We need the inner track for a bought one-way roller clutch, which drives a helicopter's gearbox shaft and lets it run on when the engine stops.

Measure from the shaft's shoulder, where the 15 mm journal ends. The 12 mm seat starts there, with a key 4 mm wide from 3 to 31 mm, standing 1.5 mm proud. A loose collar closes the space at 34.2 mm. The clutch is 25 x 32 x 30 mm and lies from 3 to 33 mm in a gear hub that ends flush with it at 3 mm. Its rollers run straight on your part. The collar stops the hub at the far end; your part must stop it at the near end, with 0.2 mm of play.

Torque is 24.6 N m. When overrunning, the track turns at up to 2,917 rpm inside a standing clutch. Grease only, some dust. Yearly need: 15.

Rollers wedge on this surface under line contact, so it must be hard and round. Through-hardened steel would be hard right through the wall over the keyway, where a tough core is safer. I choose 16MnCr5: turned, broached, case-hardened, then ground inside and out.

The track is 24.99 mm in diameter. A tapered lead at its open end lets the rollers slide on. At the shoulder end a 34 mm flange, 2.8 mm thick, stands 0.2 mm from the clutch and its hub and stops them. A small cone fills the corner between track and flange.

The 4 mm keyway runs right through, which is what a broach needs, and leaves 4.4 mm of wall under the rollers at its corners. The key's flank carries 24,600 / 6 = 4,100 N on 24 x 1.5 mm, or 114 MPa. The piece is 34.2 mm long and fills the space from shoulder to collar.

CAD program (build123d, mm):

```python
"""Freewheel race."""

import math
from functools import cache
from build123d import *

TIGHT = 0.01  # by which the track's diameter is under the clutch's nominal bore
EDGE = 0.3  # lead-in of bores, and broken edge of turned pieces
MAIN_FACE = 20
MAIN_GEAR_X = -78
INPUT_KEY = (4, 28, 2.5)
HUB_WEB = 3
FREEWHEEL, FREEWHEEL_PLAY = (25, 32, 30), 0.2  # drawn-cup roller clutch HFL2530: bore, outside, width
HUB_LIP = (29, 1)
THRUST_D = 34
INPUT_D = 12
JOURNAL_END = 52


def swung(points, angle):
    """Corners (x, y, radius) turned about the origin."""
    c, s = math.cos(math.radians(angle)), math.sin(math.radians(angle))
    return [(p[0] * c - p[1] * s, p[0] * s + p[1] * c, *p[2:]) for p in points]


def outline(points, plane=Plane.XY):
    """The sketch through corners (x, y) or (x, y, radius)."""
    corners = []
    for before, p, after in zip(points[-1:] + points[:-1], points, points[1:] + points[:1]):
        here = Vector(p[0], p[1])
        if len(p) < 3 or not p[2]:
            corners.append([here])
            continue
        a, b = (Vector(*before[:2]) - here).normalized(), (Vector(*after[:2]) - here).normalized()
        half = math.radians(a.get_angle(b)) / 2
        run = p[2] / math.tan(half)
        corners.append([here + a * run, here + (a + b).normalized() * (p[2] / math.sin(half) - p[2]), here + b * run])
    edges = []
    for corner, following in zip(corners, corners[1:] + corners[:1]):
        if len(corner) == 3:
            edges.append(Edge.make_three_point_arc(*corner))
        if (following[0] - corner[-1]).length > 1e-6:
            edges.append(Edge.make_line(corner[-1], following[0]))
    return plane.location * Face(Wire(edges))


def oblong(x0, x1, y0, y1, r=0):
    return [(x0, y0, r), (x1, y0, r), (x1, y1, r), (x0, y1, r)]


def slab(points, low, high, plane=Plane.XY, mode=Mode.ADD):
    """Extrudes an outline between two heights over its plane."""
    extrude(outline(points, plane.offset(low)), high - low, plane.z_dir, mode=mode)


def broken(profile, size=EDGE):
    """A turned section (r, z) with its square outer corners chamfered."""
    area = sum(a[0] * b[1] - a[1] * b[0] for a, b in zip(profile, profile[1:] + profile[:1]))
    out = []
    for before, p, after in zip(profile[-1:] + profile[:-1], profile, profile[1:] + profile[:1]):
        a, b = Vector(before[0] - p[0], before[1] - p[1]), Vector(after[0] - p[0], after[1] - p[1])
        if p[0] and abs(a.dot(b)) < 1e-6 and b.cross(a).Z * area > 0 and min(a.length, b.length) > 2.5 * size:
            out += [(p[0] + v.X * size, p[1] + v.Y * size) for v in (a.normalized(), b.normalized())]
        else:
            out.append(p)
    return out


def turned(profile, axis=Axis.Z, mode=Mode.ADD):
    """Revolves a section (r, place along the axis)."""
    if axis == Axis.Z:
        revolve(outline(profile, Plane.XZ), axis, mode=mode)
    else:
        revolve(outline([(p[1], p[0], *p[2:]) for p in profile]), axis, mode=mode)


def keyway_to(key, d):
    """From a hub's axis to the floor of its keyway."""
    return d / 2 + key[0] - key[2] + 0.3


def keyway(key, d, low, high, angle=0):
    slab(swung(oblong(0, keyway_to(key, d), -key[0] / 2, key[0] / 2), angle), low, high, mode=Mode.SUBTRACT)


HUB_L = MAIN_FACE + HUB_WEB
HUB_TAIL = HUB_L - FREEWHEEL[2] - HUB_LIP[1]  # the gear hub's far end
RACE_R, RACE_SPAN, RACE_END = (FREEWHEEL[0] - TIGHT) / 2, (HUB_TAIL - FREEWHEEL_PLAY, HUB_L + FREEWHEEL_PLAY), -JOURNAL_END - MAIN_GEAR_X
RACE_SECTION = broken([(INPUT_D / 2, RACE_SPAN[0]), (RACE_R - 0.5, RACE_SPAN[0]), (RACE_R, RACE_SPAN[0] + 1), (RACE_R, RACE_SPAN[1] - 0.6), (RACE_R + 0.6, RACE_SPAN[1]), (THRUST_D / 2, RACE_SPAN[1]),
                       (THRUST_D / 2, RACE_END), (INPUT_D / 2, RACE_END)])


@cache
def make_freewheel_race():
    """Keyed to the input shaft; the freewheel runs on it, between its flange and the thrust collar.
    The shaft's shoulder is at z = 26, and the brief's distances run from there toward -z."""
    with BuildPart() as race:
        turned(RACE_SECTION)
        keyway(INPUT_KEY, INPUT_D, RACE_SPAN[0], RACE_END)
    return race.part


result = make_freewheel_race()
```
